- Job: turns in bearings and drives a ball nut along a small machine slide, 2 mm a turn, right hand.
- Datum: the face that bears on the fixed bearings. Toward the motor: two bearings, 6 mm bore, to 12 mm; a spacer to 16 mm; an M6 x 0.5 locknut within 21 mm; a 5 mm clamp coupling from 22 to 29 mm.
- Away from the motor: 1.2 mm balls on an 8.2 mm circle, 45° contact both ways, run from 10.3 to 47.2 mm. A 6 x 17 x 6 mm bearing starts at 51.5 mm, held by a DIN 471 circlip.
- The nut's bore is 8.5 mm and passes over everything beyond 6 mm. Its deflectors reach in to a radius of 4.18 mm and lift balls over the crests.
- The nut winds on over the far end, its balls on a sleeve under 7 mm outside.
- The shaft must be held still while the locknut is tightened.
- Loads: 2,210 N static thrust either way; 0.2 N m.
- Indoors, greased, -10 to 80 °C. 20,000 a year.

The balls need a hard track and the locknut a tough thread, so I use C45, turned from bar and induction hardened only where the balls run. The groove is chased, then lapped after hardening. Journals are ground between centres, which calls for centre holes and a relief at each shoulder.

The thread is 8 mm outside and 6.9 mm at the root, so the groove's floor stays above the 6 mm far journal. Two 0.64 mm arcs give 45° contact both ways. The crests have 0.3 mm rounds for the balls to climb. Near the collar the groove rises 0.6 mm over 150°, more than its 0.55 mm depth, so it fades out of the surface.

Spanner flats 6 mm across hold the shaft. They start 2 mm above the datum, which leaves the bearing face whole. The locknut thread is 7.5 mm long, 5 mm of it beyond the spacer. At 2,210 N its root carries 2,210 / 22.8 mm² = 97 MPa.

CAD program (build123d, mm):

```python
"""Screw shaft, from the coupling end up. The brief's datum, the face on the fixed bearings, is at COLLAR_Z = 29.5."""

from math import cos, radians, sin, tan
from build123d import *

LEAD = 2
BALL_D, TRACK_R = 1.2, 4.1  # the balls and the circle of their centres
ARCH_R, CONTACT = 0.64, 45  # each arc, and the contact angle under thrust
FOOT, FLANK = 26, 65  # the slopes at which an arc begins and ends
ROOT_W, ROOT_SLOPE = 0.4, 60  # a relief between the arcs holds grease and keeps the balls off the floor
PLAY = 0.03  # along the axis; it is set at assembly by the choice of graded balls
CREST_R = 0.3  # the balls climb this round into the deflectors
ARCH_RISE = (ARCH_R - BALL_D / 2) * cos(radians(CONTACT))  # from the ball's centre to an arc's: across the axis,
ARCH_SIDE = (ARCH_R - BALL_D / 2) * sin(radians(CONTACT)) - PLAY / 4  # and along it
STUB_D, STUB_L = 5, 8.5  # h6, for a clamp coupling
LOCK_D = 6
LOCK_PITCH = 0.5
JOURNAL_D, FIXED_L, SUPPORT_L = 6, 21, 9  # h6
SCREW_D, COLLAR_L, THREAD_L = 8, 8, 43.5
FLATS_AF, FLATS_L = 6, 4  # for an ISO 691 spanner
CLIP_D, CLIP_W, CLIP_AT = 5.7, 0.85, 6  # DIN 471 circlip groove for a 6 mm shaft: 5.7 h10, 0.8 to 0.94 wide
RELIEF_D, RELIEF_W = 5.8, 0.8  # for the grinding wheel
CENTRE_D, PILOT_D, PILOT_L = 2.12, 1, 1.9  # DIN 332 A centre holes
CHAMFER, EDGE = 0.5, 0.2
COLLAR_Z = STUB_L + FIXED_L
FLATS_Z = COLLAR_Z + COLLAR_L / 2
SHOULDER_Z = COLLAR_Z + COLLAR_L + THREAD_L
LENGTH = SHOULDER_Z + SUPPORT_L
REAR, GROOVE_Z = 90, 38  # angle and height at which the groove meets the collar
RUN_OUT, RUN_OUT_LIFT = 150, 0.6  # there it rises out of the shaft over so many degrees
SHAFT = -1


def arch_point(way, slope, radius=ARCH_R):
    """The point of a groove's upper arc where it has this slope."""
    return Vector(TRACK_R + way * (radius * cos(radians(slope)) - ARCH_RISE), radius * sin(radians(slope)) - ARCH_SIDE)


def root_point(way):
    """The upper corner of the relief in a groove's floor."""
    foot = arch_point(way, FOOT)
    return Vector(foot.X + way * (foot.Y - ROOT_W / 2) * tan(radians(ROOT_SLOPE)), ROOT_W / 2)


CREST = arch_point(SHAFT, FLANK, ARCH_R + CREST_R)  # centre of the crest's round


def place(angle, z):
    return Pos(0, 0, z) * Rot(0, 0, angle)


def helical(section, turns=1):
    """A section through the axis, swept up the helix."""
    return Solid.sweep(Plane.XZ * section, Helix(LEAD, LEAD * turns, TRACK_R).edge(), is_frenet=True)


def groove_section(way):
    """The ball groove: rounded crests on the shaft, relieved edges in the nut."""
    root, foot, rim = root_point(way), arch_point(way, FOOT), arch_point(way, FLANK)
    with BuildSketch() as section:
        with BuildLine():
            Polyline((root.X, 0), root, foot)
            RadiusArc(foot, rim, -way * ARCH_R)
            if way == SHAFT:
                edge = RadiusArc(rim, CREST + (CREST_R, 0), -CREST_R)
            else:
                edge = PolarLine(rim, ARCH_R / 2, 90 + ROOT_SLOPE)
            end = edge @ 1
            Polyline(end, (end.X - way * EDGE, end.Y), (end.X - way * EDGE, 0))
            mirror(about=Plane.XZ)
        make_face()
    return section.face()


stub, lock, journal, screw, relief, clip = (d / 2 for d in (STUB_D, LOCK_D, JOURNAL_D, SCREW_D, RELIEF_D, CLIP_D))
clip_z, groove = SHOULDER_Z + CLIP_AT, groove_section(SHAFT)
turn, start = helical(groove), place(REAR + RUN_OUT / 2, LEAD * RUN_OUT / 720)
with BuildPart() as shaft:
    with BuildSketch(Plane.XZ):
        Polygon((0, 0), (stub - CHAMFER, 0), (stub, CHAMFER), (stub, STUB_L),
                (lock - LOCK_PITCH, STUB_L), (lock, STUB_L + LOCK_PITCH),
                (journal, COLLAR_Z - RELIEF_W), (relief, COLLAR_Z - RELIEF_W), (relief, COLLAR_Z),
                (screw - EDGE, COLLAR_Z), (screw, COLLAR_Z + EDGE), (screw, SHOULDER_Z - EDGE), (screw - EDGE, SHOULDER_Z),
                (relief, SHOULDER_Z), (relief, SHOULDER_Z + RELIEF_W), (journal, SHOULDER_Z + RELIEF_W),
                (journal, clip_z), (clip, clip_z), (clip, clip_z + CLIP_W), (journal, clip_z + CLIP_W),
                (journal, LENGTH - CHAMFER), (journal - CHAMFER, LENGTH), (0, LENGTH), align=None)
    revolve(axis=Axis.Z)
    # Centre holes
    with Locations(Pos(0, 0, LENGTH), Rot(180, 0, 0)):
        CounterSinkHole(PILOT_D / 2, CENTRE_D / 2, PILOT_L, counter_sink_angle=60)
    # Spanner flats
    with Locations((0, 0, FLATS_Z)), PolarLocations(FLATS_AF / 2, 2, REAR):
        Box(SCREW_D, SCREW_D, FLATS_L, align=(Align.MIN, Align.CENTER, Align.CENTER), mode=Mode.SUBTRACT)
    # Ball groove and its run-out; chased and lapped for want of rolling dies
    for z in range(GROOVE_Z, int(SHOULDER_Z) + 1, LEAD):
        add(Pos(0, 0, z) * start * turn, mode=Mode.SUBTRACT)
    loft([Pos(0, 0, GROOVE_Z) * start * place(-angle, -LEAD * angle / 360) * Pos(RUN_OUT_LIFT * angle / RUN_OUT, 0) * (Plane.XZ * groove)
          for angle in range(0, RUN_OUT + 1, 10)], mode=Mode.SUBTRACT)

result = shaft.part
```
